- Hinge pin for one end of a roller's steering cylinder.
- Datum: pin axis and the top face of the upper lug.
- Two lugs, each 20 mm thick and 32 mm apart, with reamed 25 mm holes.
- Between them sits the cylinder's eye, 30 mm wide, with a 25 mm spherical plain bearing that needs no grease.
- The upper lug has an M8 thread 22 mm from the axis. Its edge is 33 mm from the axis.
- Load: across the pin, 50 kN pushing and 35 kN pulling; the eye swings through up to 22° each way.
- The pin must not turn in the lugs or climb out. It goes in from above, outdoors, in mud and water.
- 100 needed yearly.

Bending between the lugs governs. With 25 kN on each side and an effective arm of 18.5 mm, the moment is 463 N m, or 303 MPa in a 24.96 mm pin. Mild steel would yield, so this is 42CrMo4, turned, hardened and ground. Shear is only 25 kN / 489 mm² = 51 MPa.

The shank is 72 mm long and ends flush with the lower lug. Its diameter leaves 0.04 mm in the reamed holes.

A 62 × 6 mm head rests on the upper lug. One 9 mm hole at 22 mm radius takes an M8 screw, which stops the pin both turning and rising. The head is wide enough to carry the whole screw head.

Below the head, a rounded undercut lets the grinding wheel run out, so the head seats flat. It lies inside the upper lug, away from the greatest bending.

The model, in CadQuery:

```python
"""Cylinder pin."""

import cadquery as cq

UNDERCUT_R = 2.5
UNDERCUT_FLAT = 1.5
EYE_W = 30
CLEVIS_T = 20
PIN_D = 25
PIN_HEAD = (62, 6)
PIN_SCREW_R = 22
CLEVIS_GAP = EYE_W + 2
CLEAR = {2.5: 2.9, 3: 3.4, 4: 4.5, 5: 5.5, 6: 6.6, 8: 9, 10: 11, 12: 13.5, 16: 17.5, 20: 22}

c = 1
pin_r = (PIN_D - 0.04) / 2
head_r = PIN_HEAD[0] / 2
head_t = PIN_HEAD[1]
bottom = -2 * CLEVIS_T - CLEVIS_GAP

pin = (
    cq.Workplane("XZ")
    .polyline([
        (0, bottom),
        (pin_r - c, bottom),
        (pin_r, bottom + c),
        (pin_r, 0),
        (head_r - c, 0),
        (head_r, c),
        (head_r, head_t - c),
        (head_r - c, head_t),
        (0, head_t),
    ])
    .close()
    .revolve(360, (0, 0), (0, 1))
)

undercut = (
    cq.Workplane("XZ")
    .moveTo(PIN_D / 2 + UNDERCUT_R, 0)
    .hLineTo(PIN_D / 2)
    .tangentArcPoint((-UNDERCUT_R, -UNDERCUT_R))
    .vLine(-UNDERCUT_FLAT)
    .tangentArcPoint((UNDERCUT_R, -UNDERCUT_R))
    .hLine(UNDERCUT_R)
    .close()
    .revolve(360, (0, 0), (0, 1))
)

screw_hole = cq.Workplane("XY").center(PIN_SCREW_R, 0).circle(CLEAR[8] / 2).extrude(head_t)

result = pin.cut(undercut).cut(screw_hole)
```
